Something has to close off the free end of a compass's setting screw, so that the thumb nut can't run off and the hand doesn't meet a raw thread.

The screw is M3 and ends in a 0.3 mm chamfer. Take as datum the plane where the nut must stop, 2.35 mm short of the screw's tip. The nut arrives there with a flat face, 5.5 mm across. Fingers can jam it against the stop with about 100 N, and neither that nor backing it off again may unscrew the stop. It is fitted last, after the nut, and never has to come off.

Stay within 9 mm diameter and 7 mm beyond the datum. The end gets knocked about in a tool tray. One per compass, 30,000 a year.

A ball has no edge to catch a hand, and a bar lathe can form, drill, tap and part it in one go. It is 11SMnPb30, blackened, 5.4 mm in diameter.

The ball is cut flat 2.1 mm from its centre. The flat is 3.4 mm across, so a narrow ring round the thread meets the nut: 100 N on 2 mm² is 50 MPa, which the steel carries.

The hole is blind, so the screw's tip is covered. The thread runs 3.1 mm deep, ending in the tap's lead, and the drilled hole 3.85 mm, of 4.8 mm overall. The extra depth gives the tap room. A common drill's point would reach 0.75 mm deeper still and leave only 0.2 mm at the ball's end, so a flat-ended drill finishes the hole and leaves 0.95 mm. The screw goes in 2.35 mm and is tightened until it jams in that lead, with thread locker, so that the nut, run out hard against the ball, does not unscrew it. Backing the nut off only turns the ball tighter.

CAD program (CadQuery, mm):

```python
"""Ball stop. Along z from the face that the nut meets."""

import cadquery as cq

THREAD_D = 3
PITCH = 0.5
BALL_D, BALL_FACE = 5.4, 2.1
BALL_IN, TAP_LEAD = 2.35, 1.5 * PITCH  # tapped blind, and screwed on until the screw jams in the tap's lead
BALL_THREAD, BALL_HOLE = BALL_IN + TAP_LEAD, BALL_IN + 2 * TAP_LEAD

ball = (
    cq.Workplane("XY", origin=(0, 0, BALL_FACE))
    .sphere(BALL_D / 2)
    .intersect(cq.Workplane("XY").box(2 * BALL_D, 2 * BALL_D, 2 * BALL_D, centered=(True, True, False)))
    .cut(cq.Workplane("XY").circle(THREAD_D / 2).extrude(BALL_THREAD))
    .cut(cq.Workplane("XY").circle((THREAD_D - PITCH) / 2).extrude(BALL_HOLE))
)

result = ball
```
